This visible ring, 300 a year, closes the top of a laser scanner's slot in a robot's round base and supports the body shell. Heights start at the slot's floor; bearings run from the front toward the left.

- The beam turns at 12.5; keep 0 to 20 open except near the supports. The scanner itself, 76 across, stands in the middle and reaches up to 26.5.
- Four hexagon standoffs, 10 across flats, stand on radius 186 at 42, 138, 222 and 318 degrees. Hide them, with a 23 x 18 mm cable way 21 to one side of each, toward the greater bearing; an M4 thread lies below, 20 to the other side.
- A deck lies at 30.5: radius 152, with arms out to the standoffs. A fan on it draws air up through the middle.
- The body shell, about 2 kg, stands at 56.5. Centre it: its inside radius is 200 just above.
- Four drop sensors look down at 25, 155, 205 and 335 degrees, through radius 179 to 200, 12 mm wide.
- The outside must blend with the body shell, radius 203.5 at its foot, and with the light ring under the slot, radius 207. The mould opens straight.

A painted ABS moulding does everything in one piece: ring, floor, four tabs and centring ribs. All of it is shaped to leave the mould along the vertical axis.

The floor lies at 23 mm, above the beam and clear of the deck. Four hollow tabs reach down to the slot's floor. They are 71 mm wide at the foot and 82 at the top, enough for standoff, screw and cable way side by side, at the price of a blind sector of about 25 degrees each. The M4 heads clamp on the tabs' soles.

Walls are 2.5 mm, but 3 mm in the tabs' sloping sides, and the outside opens from radius 203.5 to 204.5 as draft. So the rim stands 1 mm outside the body shell's foot, and the tabs' feet 3 mm inside the light ring. Eight thin ribs rise 5 mm above the rim at radius 199.6 and centre the body shell with 0.4 mm of play. They taper from 1.5 mm at the foot to 0.8 mm at the tip. The foot is 60% of the wall's thickness, the usual limit: at 2 mm it would be 80%, and sink marks would show on the painted outside. Windows in the floor let the drop sensors see out, and a 110 mm hole in the middle clears the scanner and lets air through.

The model, in CadQuery:

```python
"""Upper band.

Heights are the robot's: the slot's floor, the brief's zero, is at z = 199.5 (SLOT_Z). The front is -x, and bearings run from it toward -y.
"""

import math
import cadquery as cq

WALL = 3  # the body shell's wall
THIN = 2.5  # this band's walls and floor
SLOT_Z = 199.5
SLOT_TOP = 222.5
BODY_Z = 256
BAND_R = 207.5
UPPER_R, UPPER_TOP_R = 203.5, 204.5  # upper band, at the foot of its tabs and at its top
UPPER_HOLE = 110
TAB_AZ = (42, 138, 222, 318)
TAB_W, TAB_TOP_W, TAB_BLEND = 71, 82, 5
TAB_BACK_R = 172  # each tab is a hollow pod round a standoff
POD_R, POD_SCREW, POD_HOLE = 186, -20, 13  # radius, its screw's offset along the band, and the hole round its standoff
WAY = (23, 18)
WAY_R = 185.5
WAY_AZ = 6.4
COVER_HOLE = 5  # wide clearance for M4 in the large mouldings
RIB_AZ, RIB_T, RIB_RISE = (15, 75, 105, 165, 195, 255, 285, 345), 1.5, 5  # ribs that centre the body; at the foot they are 60% of the wall, against sink marks
DROP_AZ, DROP_WINDOW = (25, 155, 205, 335), (179, 200, 12)  # the drop sensors look out through the scanner's slot: window from, to and width
BODY_ROWS = [(244, 204.5, 204.5, 0), (290, 199.5, 199.5, 0), (340, 191, 191, 0), (390, 179.5, 179.5, 0), (440, 166, 166, 0), (490, 151, 151, 0),
             (530, 139, 139.5, 0), (565, 131, 133.5, 0), (595, 128.5, 134, 0), (625, 130, 139.5, 0), (655, 134.5, 147.5, -1), (685, 139, 160.5, -4.5), (722, 144, 178, -8)]


def turned(points):
    """A solid revolved about z, from the (radius, z) corners of half its section."""
    return cq.Workplane("XZ").polyline(points).close().revolve(360, (0, 0, 0), (0, 1, 0))


def at_bearing(part, az):
    """A part drawn at bearing 0, turned to bearing az."""
    return part.rotate((0, 0, 0), (0, 0, 1), az)


def window(r, z, length, width, corner):
    """A rounded window through a floor at the front, its length along the radius."""
    return (
        cq.Workplane("XY")
        .box(length, width, THIN, centered=(True, True, False))
        .edges("|Z")
        .fillet(corner)
        .translate((-r, 0, z))
    )


def upper_radius(z):
    return UPPER_R + (UPPER_TOP_R - UPPER_R) * (z - SLOT_Z) / (BODY_Z - SLOT_Z)


def upper_band_body(inset=0):
    """The upper band with its four tabs as a solid, or the room so far inside it."""
    floor, sole, rim = SLOT_TOP + inset, SLOT_Z + inset, BODY_Z + inset
    half, wide = TAB_W / 2 - inset, TAB_TOP_W / 2 - inset
    front = cq.Plane(origin=(0, 0, 0), xDir=(0, -1, 0), normal=(-1, 0, 0))
    tab = (
        cq.Workplane(front)
        .polyline([(-half, sole), (half, sole), (wide, floor), (wide + 20, floor), (wide + 20, floor + 1), (-wide - 20, floor + 1), (-wide - 20, floor), (-wide, floor)])
        .close()
        .extrude(BAND_R + 10)
        .edges("|X")
        .filter(lambda e: abs(abs(e.Center().y) - wide) < 0.01)
        .fillet(TAB_BLEND + inset)
    )
    body = turned([(0, floor), (BAND_R + 10, floor), (BAND_R + 10, rim), (0, rim)])
    for az in TAB_AZ:
        body = body.union(at_bearing(tab, az))
    return body.intersect(
        turned([(0, floor), (TAB_BACK_R + inset, floor), (TAB_BACK_R + inset + 1, sole), (upper_radius(sole) - inset, sole), (upper_radius(rim) - inset, rim), (0, rim)])
    )


def make_upper_band():
    floor, rib_top, rib_r = SLOT_TOP + THIN, BODY_Z + RIB_RISE, body_row(BODY_Z + RIB_RISE)[1] - WALL - 0.4
    band = upper_band_body().cut(upper_band_body(THIN))

    rib_taper = (
        cq.Workplane("YZ")
        .polyline([(-RIB_T / 2, floor - 1), (RIB_T / 2, floor - 1), (RIB_T / 2 - 0.35, rib_top), (0.35 - RIB_T / 2, rib_top)])
        .close()
        .extrude(BAND_R)
    )
    rib = (
        cq.Workplane("XZ")
        .polyline([(rib_r - 14, floor - 1), (upper_radius(floor) - 1, floor - 1), (upper_radius(floor) - 1.2, BODY_Z - 1), (rib_r + 0.1, BODY_Z - 1), (rib_r, rib_top), (rib_r - 4, rib_top)])
        .close()
        .extrude(RIB_T, both=True)
        .intersect(rib_taper)
    )
    for az in RIB_AZ:
        band = band.union(at_bearing(rib, az))

    drill_plane = cq.Workplane("XY", origin=(0, 0, floor + 1))
    depth = floor + 1 - SLOT_Z + 5
    band = band.cut(drill_plane.circle(UPPER_HOLE / 2).extrude(-depth))
    pod_hole = drill_plane.moveTo(-POD_R, 0).circle(POD_HOLE / 2).extrude(-depth)
    screw_hole = drill_plane.moveTo(-POD_R, -POD_SCREW).circle(COVER_HOLE / 2).extrude(-depth)
    cable_way = window(WAY_R, SLOT_Z, WAY[1], WAY[0], 6)
    for az in TAB_AZ:
        band = (
            band.cut(at_bearing(pod_hole, az))
            .cut(at_bearing(screw_hole, az))
            .cut(at_bearing(cable_way, az + WAY_AZ))
        )

    start, end, wide = DROP_WINDOW
    drop_window = window((start + end) / 2, SLOT_TOP, end - start, wide, 3)
    for az in DROP_AZ:
        band = band.cut(at_bearing(drop_window, az))
    return band


def body_row(z):
    """The oval at any height: the parabola through the three nearest rows."""
    near = sorted(BODY_ROWS, key=lambda row: abs(row[0] - z))[:3]
    weights = [math.prod((z - b[0]) / (a[0] - b[0]) for b in near if b is not a) for a in near]
    return [sum(w * row[k] for w, row in zip(weights, near)) for k in range(4)]


result = make_upper_band()
```
